Between the copper and the iron of a motor's stator we need slot insulation, 72,000 pieces a year.

The stack is 56 mm long. Measured from the motor's axis, each slot runs from radius 15.1 to 22.4 mm and widens from 4.6 to 8.5 mm, with corner radii of 0.4 mm near the mouth and 0.6 mm at the bottom. The mouth is 1.8 mm wide. At each end of the stack a plastic end piece with a 2.8 mm base has openings that follow the slots.

A needle 1.2 mm wide then winds the coils through the mouth, so the piece must stay put and leave it a way in. Later a wedge closes the slot from inside.

The supply is a 650 V bus, and the winding can run at up to 140 °C, where its thermal switch opens. Every tenth of a millimetre of thickness costs copper.

Thickness matters most here, so the liner is film and not a moulding: PEN, 0.2 mm thick, cut on a steel-rule die and folded hot to the slot's shape. PET is cut and folded the same way and costs less, but its usual long-term limit is 130 °C, 10 °C too low. PEN is a class F film, good for 155 °C, which leaves 15 °C for hot spots and the switch's tolerance.

It is 61.6 mm long and stands 2.8 mm past the iron at both ends, through the full base of the end pieces. Wire that leaves the slot therefore has no short way back to the stack.

At the mouth the film folds inward into two lips behind the tooth tips. They keep the liner in the slot during winding and cover the iron's edges. They leave a 1.4 mm lane, so the needle passes with 0.1 mm on each side. The wedge later overlaps the lips from inside.

The model, in OpenSCAD:

```openscad
// Slot liner.

$fn = 96;

SLOTS = 12;
SHEETS = 112;
SHEET_T = 0.5;
TOOTH_W = 3.4;
SLOT_FROM = 15.1;
SLOT_TO = 22.4;
SLOT_R = 0.6;
TIP_R = 0.4;
STACK_L = SHEETS * SHEET_T;
PITCH = 360 / SLOTS;
LANE_W = 1.4;
LINER_T = 0.2;
BASE_T = 2.8;
eps = 0.01;

function lean(height, draft) = height * tan(draft);

// Half the width of a slot between parallel-sided teeth, that far out along its middle.
function slot_half_width(along, inset = 0) =
    lean(along, PITCH / 2) - (TOOTH_W / 2 + inset) / cos(PITCH / 2);

// The outline of the liner's skin, that far in from the iron, with rounded corners.
module liner_skin(inset) {
    near = SLOT_FROM + TIP_R;
    far = SLOT_TO - SLOT_R;
    hull()
        for (side = [-1, 1]) {
            translate([near, side * slot_half_width(near, TIP_R)])
                circle(r = TIP_R - inset);
            translate([far, side * slot_half_width(far, SLOT_R)])
                circle(r = SLOT_R - inset);
        }
}

// The liner's outline, open between the lips; the lips overhang the tooth tips.
module liner_section() {
    difference() {
        liner_skin(0);
        liner_skin(LINER_T);
        translate([SLOT_FROM - eps, -LANE_W / 2])
            square([LINER_T + 2 * eps, LANE_W]);
    }
}

module slot_liner() {
    linear_extrude(height = STACK_L + 2 * BASE_T, center = true)
        liner_section();
}

slot_liner();
```
